- Centres the rotating bell of a drone motor in its two bearings and keeps the bell from dropping off when the rotor is at rest.
- Datum: rotor axis vertical, output downward, z up; mm.
- Bell hub: 6.0 bore, from z = -64 to -52. It must sit tight.
- Bearings: 6 bore, 5 wide, at z = -52 to -47 and z = -36 to -31, with a loose spacer between their inner rings. They are already in the fixed part when the shaft is pushed up through them by hand.
- An M3 screw with a 1 thick washer closes the stack from above and must clamp both inner rings.
- Lift goes from the bell straight into the lower inner ring, and motor torque from the bell to the propeller. Neither passes through this part.
- Afterwards a propeller plate with an 11.2 hole is slipped over the hub from below. A second plate lies below it, its top at z = -68.5.
- Rain. 32,000 a year.

Since torque and lift bypass it, this is a locating pin with a clamp. Strength does not decide the steel; rust and machining do. Free-cutting 303 stainless, turned from 10 mm bar and passivated, suits both.

A head 9 mm across and 1.5 mm thick bears on the underside of the bell's hub. The first propeller plate slips over it, and the second stays 3 mm below. Above the head the shaft is 6.03 mm, which presses into the 6.0 mm bore. From just below the lower bearing it drops to 5.99 mm, so that the bearings slip on.

The shaft ends at z = -31.6, which is 0.6 mm short of the upper inner ring's top. The washer therefore lands on the ring and not on the shaft, and the screw draws hub, rings and spacer together against the head. The M3 thread is tapped from the top in a hole 8 mm deep.

The part in OpenSCAD (millimetres):

```openscad
// Motor shaft.

$fn = 96;

HUB_END = -64;
SHAFT = [[4.2, HUB_END - 1.5], [4.5, HUB_END - 1.2], [4.5, HUB_END], [3.015, HUB_END], [3.015, -52.6], [2.995, -52.2], [2.995, -31.9], [2.7, -31.6]];
SHAFT_TAP = 8;  // the shaft ends 0.6 short, so that its screw clamps the inner rings
SHAFT_END = SHAFT[len(SHAFT) - 1][1];
eps = 0.01;

// A closed profile of corners [radius, z], revolved about the z axis.
module turned(profile) {
    rotate_extrude() polygon(profile);
}

function to_axis(contour) =
    concat([[0, contour[0][1]]], contour, [[0, contour[len(contour) - 1][1]]]);

difference() {
    turned(to_axis(SHAFT));
    translate([0, 0, SHAFT_END - SHAFT_TAP])
        cylinder(d = 3, h = SHAFT_TAP + eps);
}
```
